The back of a talking toy robot's head closes it, and holds cells and loudspeaker. Yearly need: 200,000.

Datum: seam plane at the ear line; u to the right seen from behind, z up.

- Face half: 41.4 × 51.5 mm outline with a 7.4 mm radius bulb round the neck ball, 1 mm lip; 3.8 × 1.6 pins, threaded for 2 × 8 screws, at u ±8.6, z −15.8 and u ±11.6, z 19.8.
- Ears: 28 mm discs, 20 mm out, tilted 3°; hooks 7 wide reach radius 15.2.
- Neck: 6 mm ball at z −17 on a 3.8 stem, 2.5 × 1 O-ring above; tilts 10°, pulled with 90 N.
- Speaker: 20 × 4 at z 12.2.
- Button: 3.6 across, 5.4 hub, at u −12.5, z 9.
- Three LR44 cells (11.6 × 5.4) across the head, z −6, 14.3 behind the seam; 3 mm spring; 0.3 mm end plates with 3 mm tags.
- Cover: 1.2 thick, u −12.7 to 16.1, z −13 to 1; a 4 wide tab at z −6 hooks under the shell, 1.2 past u −12.7; captive M2 × 6 screw, waisted for 3.6 under its head, at u 12.6, z −6, into a 3 × 4 insert.

So many seats in one piece call for a moulding. I choose ABS with a 1.9 mm wall, rebated at the seam for the face's lip.

The cell well is 19.8 mm long: 16.2 for the cells, 3.0 for the spring and 0.6 for two plates. It opens to the rear, and 0.5 mm slots in its floor let the tags through to the leads.

The insert goes in from the inside against a shoulder, so the cover screw draws it tighter into its seat rather than out.

Four wells take the head screws. Each has a 1.5 mm floor under the screw's head, and a recess beyond it for the face's pin. Half of the neck socket is formed at the bottom. Its opening is 4.8 mm across, so the 6 mm ball stays in under the pull, and it widens downward for the 10° of tilt.

The speaker sits in a ring behind five slots, each 1.4 mm high. Ledges on gussets stand inside the ear holes to stop a pushed ear.

The model, in CadQuery:

```python
"""Rear shell. x runs to the left seen from behind, so u is -x; y runs to the rear from the seam."""

import math
import cadquery as cq

HEIGHT = 115
HEAD_Z = 85.5  # ear line, the origin of the head's pieces
NECK_Z = 68.5  # centre of the neck ball
NECK_TILT = 10
DRAFT = 1
PLAY = 0.1  # a side, between mouldings
LEAD_IN = 0.3
SOCKET_PLAY, SOCKET_SHIFT = 0.07, 0.1  # a socket is larger than its ball, and lies toward its O-ring, so that the ball rests on the lip
NECK_RING = (2.5, 1)
NECK_SQUEEZE = 0.22
OVERRUN = 2  # lofts run so far past their parting plane, and are trimmed to it
NECK_BALL_D = 6
STEM_D = 3.8
HEAD_SCREW = (2, 8)
COVER_SCREW = (2, 6)
WELL_D = 4.2
WELL_BOSS_D = 6.4
WELL_FLOOR = 1.5
HEAD_ROWS = [  # z, half width, depth in front, depth behind, fullness
    (-22, 2, 2, 2, 2.6), (-21.2, 8.6, 8.8, 8.8, 2.8), (-19.3, 13.6, 14, 14, 3.1), (-16.4, 16.8, 17.5, 17.6, 3.5),
    (-12, 18.7, 20.5, 21.1, 3.9), (-4, 19.9, 22.9, 24.4, 4.1), (5, 20.7, 23.2, 25.1, 4.1), (14, 20.4, 21.3, 22.4, 3.8),
    (21.5, 17.8, 17.4, 17.7, 3.2), (26, 13.1, 12.6, 12.6, 2.7), (28.5, 7.4, 7.1, 7.1, 2.4), (HEIGHT - HEAD_Z, 1.2, 1.2, 1.2, 2.4)]
NECK_BULB_R = 7.4
EAR_D, EAR_X, EAR_TILT = 28, 20, 3
HEAD_WALL, LIP_H = 1.9, 1
EAR_SKIRT, EAR_HOOK_W, EAR_HOOK_R, EAR_HOOK = -3, 7, 15.2, (-5.9, -4.5)
EAR_RIB_REACH = (9.2, 7.3)  # under and over the ear; the lower rib ties in a screw boss
EAR_LEDGE, EAR_LEDGE_Y = (12, 1.3), 11.6  # width and thickness; it ends so far from the seam
EAR_GUSSET, EAR_GUSSET_Z = (2.8, 1.1), 3.4  # reach and thickness
HEAD_SCREWS = [(s * x, z) for x, z in ((8.6, -15.8), (11.6, 19.8)) for s in (-1, 1)]
HEAD_SPIGOT_D, HEAD_SPIGOT_H = 3.8, 1.7  # they enter before the lip does
SOCKET_D, SOCKET_CORE_D, SOCKET_TOP = 8.2, 4, (6.4, 4.3)  # width and height of the wall over the O-ring
BUTTON = (-12.5, 9)
BUTTON_D = 3.6
BUTTON_STOP = 11
SPEAKER_Z, SPEAKER_SEAT = 12.2, 13.4
VENTS, VENT_W, VENT_PITCH = (8, 13, 14.5, 13, 8), 1.4, 2.8
CELL_D, CELL_H, CELLS = 11.6, 5.4, 3  # IEC LR44
CELL_Z = -6
PLUS_U = 7.8
SPRING_L = 3
PLATE_T = 0.3
PLATE_TOP = 17.3
TAG_W = 3
WELL_WALL, WELL_BOTTOM = 1.1, 8.4
WELL_U = (PLUS_U - CELLS * CELL_H - SPRING_L - PLATE_T, PLUS_U + PLATE_T)
WELL_Z = (CELL_Z - CELL_D / 2 - 0.15, CELL_Z + CELL_D / 2 + 0.15)
COVER_T, COVER_SCREW_U, COVER_BOSS_D, COVER_SEAT, COVER_TAB_W = 1.2, 12.6, 6.2, 16.4, 4
COVER = [(-12.7, -13), (9.2, -13), (9.2, -9.9), (16.1, -9.9), (16.1, -2.1), (9.2, -2.1), (9.2, 1), (-12.7, 1)]
INSERT_D, INSERT_L = 3, 4  # M2 heat-set insert
COVER_FLOOR = 1
WAIST_L = 3.6
INSERT_TOP = COVER_SEAT + COVER_FLOOR - WAIST_L  # the thread backs out of the insert before it meets the cover
FRONT = cq.Plane((0, 0, 0), (1, 0, 0), (0, -1, 0))  # x across, y up, normal to the front
BACK = cq.Plane((0, 0, 0), (-1, 0, 0), (0, 1, 0))
OUTER = cq.Plane((0, 0, 0), (0, 1, 0), (1, 0, 0))  # x to the rear, y up, normal to the robot's left


def slope(degrees):
    return math.tan(math.radians(degrees))


def running(steps):
    """The running total of the steps, from 0."""
    marks = [0]
    for step in steps:
        marks.append(marks[-1] + step)
    return marks


def faired(rows, count):
    """Rows at even steps along the natural cubic spline through the given ones."""
    steps = [math.dist(a[:4], b[:4]) for a, b in zip(rows, rows[1:])]
    marks, columns = running(steps), []
    for values in zip(*rows):
        bends = [0] * len(rows)
        for k in [*range(1, len(steps))] * 30:
            turn = (values[k + 1] - values[k]) / steps[k] - (values[k] - values[k - 1]) / steps[k - 1]
            bends[k] = (6 * turn - steps[k - 1] * bends[k - 1] - steps[k] * bends[k + 1]) / (2 * (steps[k - 1] + steps[k]))
        columns.append([])
        for run in (marks[-1] * i / (count - 1) for i in range(count)):
            k = min(sum(mark <= run for mark in marks), len(steps)) - 1
            t = (run - marks[k]) / steps[k]
            sag = ((1 - t) ** 3 - (1 - t)) * bends[k] + (t ** 3 - t) * bends[k + 1]
            columns[-1].append((1 - t) * values[k] + t * values[k + 1] + sag * steps[k] ** 2 / 6)
    return list(zip(*columns))


def section(plane, z, half, depth, full, lean, crown):
    """A D-shaped level section that stands out of the parting plane by depth, and leans in by its draft."""
    lean = min(lean, 0.3 * half / depth)
    turns = [k * math.pi / 400 for k in range(201)]
    rises = [depth * math.sin(t) ** (2 / full) for t in turns]
    side = [(half + lean * OVERRUN, -OVERRUN), *(((half - lean * r) * abs(math.cos(t)) ** (2 / crown), r) for t, r in zip(turns, rises))]
    fine = [cq.Vector(u, z, v) for u, v in side + [(-u, v) for u, v in side[-2::-1]]]
    run = running([(b - a).Length for a, b in zip(fine, fine[1:])])
    points = [fine[0]]
    for k in range(1, 20):
        s = run[-1] * k / 20
        i = sum(mark <= s for mark in run) - 1
        points.append(fine[i] + (fine[i + 1] - fine[i]) * ((s - run[i]) / (run[i + 1] - run[i])))
    points.append(fine[-1])
    ways = [cq.Vector(-lean, 0, way).normalized() * (run[-1] / 20) for way in (1, -1)]
    curve = cq.Edge.makeSpline(points, tangents=ways, parameters=list(range(21)), scale=False)
    return cq.Wire.assembleEdges([curve, cq.Edge.makeLine(fine[-1], fine[0])]).moved(cq.Location(plane))


def half_body(rows, plane, count, past, draft=DRAFT, crown=2.4):
    """A smooth half solid on one side of a parting plane, lofted upward through rows. crown: 2 is round across, 4 nearly flat."""
    first = plane == FRONT
    rows = faired(rows, count)
    near = [(rows[max(k - 1, 0)], rows[min(k + 1, count - 1)]) for k in range(count)]
    steep = [min(math.hypot(1, (b[1] - a[1]) / (b[0] - a[0])), 4) for a, b in near]
    sections = [section(plane, z, half, one if first else other, full, slope(draft) * s, crown)
                for (z, half, one, other, full), s in zip(rows, steep)]
    return cq.Workplane(obj=cq.Solid.makeLoft(sections)).cut(beyond(plane, -past))


def inset(rows, wall):
    """The rows of a rounded body, shrunk by wall in all three directions."""
    low, high = rows[0][0], rows[-1][0]
    shrink = [1 - wall / max(r[k] for r in rows) for k in (1, 2, 3)]
    return [(low + wall + (r[0] - low) * (1 - 2 * wall / (high - low)), *(v * f for v, f in zip(r[1:4], shrink)), *r[4:]) for r in rows]


def block(x, y, z):
    """A box between three pairs of limits."""
    (x0, x1), (y0, y1), (z0, z1) = x, y, z
    return cq.Workplane().box(x1 - x0, y1 - y0, z1 - z0, centered=False).translate((x0, y0, z0))


def beyond(plane, level=0):
    """All that lies behind a plane."""
    return cq.Workplane(plane).workplane(offset=level).rect(120, 120).extrude(-60)


def turned(plane, profile, at=(0, 0)):
    """A solid of revolution about the plane's normal, through (radius, height) points."""
    upright = cq.Plane(plane.toWorldCoords(at), plane.xDir, -plane.yDir)
    return cq.Workplane(upright).polyline(profile).close().revolve(360, (0, 0, 0), (0, 1, 0))


def pin(plane, at, d, start, end, draft=DRAFT):
    """A round boss or core pin along the plane's normal: d across at start, and narrowing toward end by its draft."""
    return turned(plane, [(0, start), (d / 2, start), (d / 2 - abs(end - start) * slope(draft), end), (0, end)], at)


def recess(plane, at, d, mouth, floor, draft=0, lead_in=LEAD_IN):
    """A hole with a lead-in at its mouth."""
    r, lead = d / 2, math.copysign(lead_in, floor - mouth)
    return turned(plane, [(0, mouth - lead), (r + lead_in, mouth - lead), (r + lead_in, mouth), (r, mouth + lead),
                          (r - abs(floor - mouth) * slope(draft), floor), (0, floor)], at)


def rib(plane, across, up, start, end, draft=DRAFT):
    """A rectangular rib or pocket along the plane's normal: between its limits at start, and narrowing toward end by its draft."""
    (u0, u1), (v0, v1) = sorted(across), sorted(up)
    e = (end - start) * slope(draft)
    return (
        cq.Workplane(plane).workplane(offset=start)
        .center((u0 + u1) / 2, (v0 + v1) / 2)
        .rect(u1 - u0, v1 - v0)
        .workplane(offset=end - start)
        .rect(u1 - u0 - 2 * e, v1 - v0 - 2 * e)
        .loft(ruled=True)
    )


def both(shape):
    """A feature on the robot's left, and its twin on the right."""
    return shape.mirror("YZ", union=True)


NECK = (0, NECK_Z - HEAD_Z)
NECK_PLANE = cq.Plane.named("XY", (0, 0, NECK[1]))


def ear_place(shape):
    return shape.rotate((0, 0, 0), (0, 1, 0), EAR_TILT).translate((EAR_X, 0, 0))


def head_body(side, wall=0):
    """The face (side 1) or the back of the head (side -1), or what lies wall inside it."""
    return half_body(inset(HEAD_ROWS, wall), FRONT if side > 0 else BACK, count=26, past=1.5)


def ear_holes():
    return both(ear_place(pin(OUTER, (0, 0), EAR_D + 2 * PLAY, EAR_HOOK[1] + 0.2, 8, 0)))


def ear_ribs():
    """Ribs over and under each ear hole, notched for the ear's hooks."""
    notch = rib(BACK, (PLAY - EAR_HOOK[0], -PLAY - EAR_HOOK[1]), (-20, 20), -0.1, EAR_HOOK_W / 2 + PLAY, 0.7)
    under, over = [rib(BACK, (-3, reach), (s * (EAR_D / 2 + 0.3), s * (EAR_HOOK_R + 0.2)), 0, 20, -0.6).cut(notch)
                   for s, reach in zip((-1, 1), EAR_RIB_REACH)]
    return both(ear_place(under.union(over)))


def ear_ledges():
    """A ledge in each ear hole, on two gussets. The ear's skirt bears on it when the ear is pushed or fallen on."""
    top, (width, thickness), (reach, web) = EAR_SKIRT - PLAY, EAR_LEDGE, EAR_GUSSET
    r = EAR_D / 2 + PLAY
    seat = turned(OUTER, [(0, top - r * slope(DRAFT)), (r, top), (r, 8), (0, 8)])
    ledge = rib(BACK, (-top - thickness, -top + thickness), (-width / 2, width / 2), EAR_LEDGE_Y, 22, -0.6).cut(seat)
    for z in (-EAR_GUSSET_Z, EAR_GUSSET_Z):
        ledge = ledge.union(rib(BACK, (-top + thickness / 2, -top + reach), (z - web / 2, z + web / 2), EAR_LEDGE_Y, 22, -0.6))
    return both(ear_place(ledge).intersect(head_body(-1, HEAD_WALL - 0.6)))


def neck_opening():
    """The hole under the neck ball. The head comes to rest on the chest before its cone meets the post."""
    r = STEM_D / 2 / math.cos(math.radians(NECK_TILT)) + 1.5 * PLAY
    return turned(NECK_PLANE, [(0, 0), (r, 0), (r + 9 * slope(NECK_TILT), -9), (0, -9)])


def neck_socket():
    """Room for the ball, and for the O-ring over it that presses it on the socket's lip."""
    bore, cord = NECK_RING
    rise = math.sqrt(((NECK_BALL_D + cord) / 2 - NECK_SQUEEZE) ** 2 - ((bore + cord) / 2) ** 2)
    r = bore / 2 + cord
    seat = [(0, rise - cord), (r, rise - cord), (r, rise + cord / 2 - 0.02), (0, rise + cord / 2 + 0.08)]
    ball = cq.Workplane(BACK).center(NECK[0], NECK[1] + SOCKET_SHIFT).sphere(NECK_BALL_D / 2 + SOCKET_PLAY)
    return ball.union(turned(NECK_PLANE, seat))


def neck_boss():
    width, height = SOCKET_TOP
    over_ring = rib(BACK, (-width / 2, width / 2), (NECK[1], NECK[1] + height), 0, 28, -0.5)
    return pin(BACK, NECK, SOCKET_D, 0, 28, -0.5).union(over_ring).cut(pin(BACK, NECK, SOCKET_CORE_D, 0, 28, 0.5))


def screw_well(plane, at, seat, d=WELL_D, hole=HEAD_SCREW[0] + 2 * PLAY):
    """The well that a screw is driven down, and the hole through its floor."""
    return turned(plane, [(0, -3), (hole / 2, -3), (hole / 2, seat), (d / 2, seat), (d / 2 + 28 * slope(DRAFT), seat + 28), (0, seat + 28)], at)


def cover_outline(grow=0):
    points = [(u + math.copysign(grow, u), z + math.copysign(grow, z - CELL_Z)) for u, z in COVER]
    return cq.Sketch().polygon([*points, points[0]]).vertices().fillet(1.4)


def cover_seat():
    return (
        cq.Workplane(BACK).workplane(offset=6)
        .placeSketch(cover_outline(-0.05), cover_outline(0.3).moved(cq.Location(cq.Vector(0, 0, 24))))
        .loft(ruled=True)
        .cut(head_body(-1, COVER_T + 0.03))
    )


def vents():
    middles = [SPEAKER_Z + (k - len(VENTS) // 2) * VENT_PITCH for k in range(len(VENTS))]
    return [
        cq.Workplane(BACK).workplane(offset=SPEAKER_SEAT)
        .center(0, z)
        .rect(w, VENT_W)
        .extrude(30 - SPEAKER_SEAT)
        .edges("|Y")
        .fillet(VENT_W / 2 - 0.05)
        for w, z in zip(VENTS, middles)
    ]


def cover_tab_window():
    return rib(BACK, (COVER[0][0] - 0.25, WELL_U[0] + 0.5), (CELL_Z - COVER_TAB_W / 2 - 0.2, CELL_Z + COVER_TAB_W / 2 + 0.2), PLATE_TOP, 30, -0.8)


def tag_slots():
    """Slots in the well's floor, through which the contacts' tags pass."""
    width = (CELL_Z - TAG_W / 2 - PLAY, CELL_Z + TAG_W / 2 + PLAY)
    return [rib(BACK, (u, u + s * (PLATE_T + 2 * PLAY)), width, WELL_BOTTOM - WELL_WALL - 0.5, WELL_BOTTOM + 0.5, 0) for u, s in zip(WELL_U, (1, -1))]


def cell_well():
    """The contacts lean on its ends."""
    return rib(BACK, WELL_U, WELL_Z, WELL_BOTTOM, 30, -0.6)


def make_fittings(screw):
    fittings = neck_boss().union(ear_ribs())
    for at in HEAD_SCREWS:
        fittings = fittings.union(pin(BACK, at, WELL_BOSS_D, 0, 28, -DRAFT))
    tie = cq.Workplane(BACK).transformed(rotate=(0, 0, 35), offset=(*HEAD_SCREWS[-1], 0)).plane
    r = SPEAKER_D / 2
    speaker = turned(BACK, [(0, 11), (r + 2 * PLAY, 11), (r + PLAY, SPEAKER_SEAT), (r - 0.9, SPEAKER_SEAT), (r - 1.2, 28), (0, 28)], (0, SPEAKER_Z))
    return (
        fittings
        .union(both(rib(tie, (2, 7), (-1.5, 1.5), 0.3, 28, -DRAFT)))  # they tie the upper wells to the wall
        .union(rib(BACK, (WELL_U[0] - WELL_WALL, WELL_U[1] + WELL_WALL), (WELL_Z[0] - WELL_WALL, WELL_Z[1] + WELL_WALL), WELL_BOTTOM - WELL_WALL, 28, -0.6))
        .union(pin(BACK, screw, COVER_BOSS_D + 2.4, COVER_SEAT - WELL_WALL, 28, -DRAFT))
        .union(pin(BACK, screw, 2 * INSERT_D + 1.4, INSERT_TOP - INSERT_L - LEAD_IN, 20, -DRAFT))
        .union(pin(BACK, BUTTON, BUTTON_D + 2.4, BUTTON_STOP, 28, -0.6))
        .union(pin(BACK, (0, SPEAKER_Z), SPEAKER_D + 2.2, SPEAKER_SEAT - 1.8, 28, -DRAFT))
        .union(rib(BACK, (-6, 6), (WELL_Z[1] + 0.5, SPEAKER_Z - 9), SPEAKER_SEAT - 1.6, 28, -DRAFT))  # it fills the wedge between the well and the speaker's ring
        .cut(speaker)
        .intersect(head_body(-1, HEAD_WALL - 0.4))
    )


def make_rear_shell():
    screw = (COVER_SCREW_U, CELL_Z)
    lip = block((-30, 30), (-1, LIP_H + 0.15), (-30, 35))
    shell = (
        head_body(-1)
        .union(cq.Workplane(BACK).center(*NECK).sphere(NECK_BULB_R))
        .cut(beyond(BACK))
        .cut(head_body(-1, HEAD_WALL))
        .cut(head_body(-1, HEAD_WALL / 2 - PLAY / 2).intersect(lip))  # rebate for the lip
        .union(make_fittings(screw).cut(lip.cut(head_body(1, HEAD_WALL + 0.15))))
        .cut(ear_holes())
        .union(ear_ledges())
        .cut(neck_socket())
        .cut(neck_opening())
    )
    for at in HEAD_SCREWS:
        shell = shell.cut(screw_well(BACK, at, HEAD_SPIGOT_H + WELL_FLOOR))
        shell = shell.cut(recess(BACK, at, HEAD_SPIGOT_D + 2 * PLAY, 0, HEAD_SPIGOT_H))
    for vent in vents():
        shell = shell.cut(vent)
    shell = shell.cut(recess(BACK, BUTTON, BUTTON_D + 0.3, BUTTON_STOP, 30, -0.6, 0.5))
    # cell well, and the seat of its cover
    shell = shell.cut(cover_seat()).cut(cell_well())
    for slot in tag_slots():
        shell = shell.cut(slot)
    under_tab = rib(BACK, (COVER[0][0] - 1.7, COVER[0][0]), (CELL_Z - COVER_TAB_W / 2 - 0.2, CELL_Z + COVER_TAB_W / 2 + 0.2), 15, 30, 0.8)
    return (
        shell
        .cut(cover_tab_window())
        .cut(under_tab.intersect(head_body(-1, 1)))
        .cut(pin(BACK, screw, COVER_BOSS_D + 0.5, COVER_SEAT, 30, -DRAFT))
        # the insert goes in from the inside, against a shoulder; over it is room for the screw's thread
        .cut(recess(BACK, screw, INSERT_D + 0.04, INSERT_TOP - INSERT_L - LEAD_IN, INSERT_TOP, 0.8))
        .cut(recess(BACK, screw, COVER_SCREW[0] + 0.4, COVER_SEAT, INSERT_TOP - 1))
    )


SPEAKER_D = 20  # outside diameter

result = make_rear_shell()
```
